- At the rear end of a motor's rotor this part does two jobs: it clamps the encoder's magnetic ring, and it takes small screws that trim the balance to G2.5.
- Shaft end: 24.98 mm diameter, with a 1 mm chamfer and an M6 thread in its centre. It stands 3 mm out of the encoder ring.
- Encoder ring: 48 mm outside, 25 mm bore. It must be pressed against the shaft's shoulder.
- A fixed reading head lies 0.3 mm outside the encoder ring, level with it.
- A cover closes the space 19 mm behind the encoder ring. An M6 cap screw and washer, 7.6 mm high together, have to fit in there too.
- It turns at up to 8,000 rpm.
- 3,000 are needed each year.

The ring must sit true on the shaft, or it would add the unbalance that it is there to remove. So I turn it from C45 and blacken it.

A 25 mm socket centres it on the shaft end with 0.02 mm of play. The socket is 3.5 mm deep and the shaft stands out only 3 mm, so the M6 screw presses the ring on the encoder and not on the shaft's end.

Twelve M4 threads lie on a 36 mm circle, one every 30°, for set screws wherever the balancing machine asks for weight. They leave 3.5 mm of steel to the socket and 3 mm to the rim.

The outside is 46 mm, 2 mm less than the encoder ring, so it stays clear of the reading head. At 9 mm thick, it leaves 5.5 mm of steel under the washer. With washer and screw head it stands 16.6 mm high, 2.4 mm short of the cover.

The model, in CadQuery:

```python
"""Balance ring."""

import cadquery as cq

ENCODER_Y = 440
SHAFT_END = 453
ENCODER_BORE = 25
ENCODER_T = 10
BALANCE_D = 46
BALANCE_T = 9
BALANCE_CIRCLE = 36
BALANCE_HOLES = 12

ring = (
    cq.Workplane("XY")
    .circle(BALANCE_D / 2)
    .extrude(BALANCE_T)
    .edges("%CIRCLE")
    .chamfer(0.5)
    .faces("<Z")
    .workplane(origin=(0, 0, 0))
    .hole(ENCODER_BORE, SHAFT_END - ENCODER_Y - ENCODER_T + 0.5)
    .faces(">Z")
    .workplane(origin=(0, 0, 0))
    .hole(2 * 3.3)
    .polarArray(BALANCE_CIRCLE / 2, 0, 360, BALANCE_HOLES)  # M4, for balancing screws
    .hole(2 * 2)
)

result = ring
```
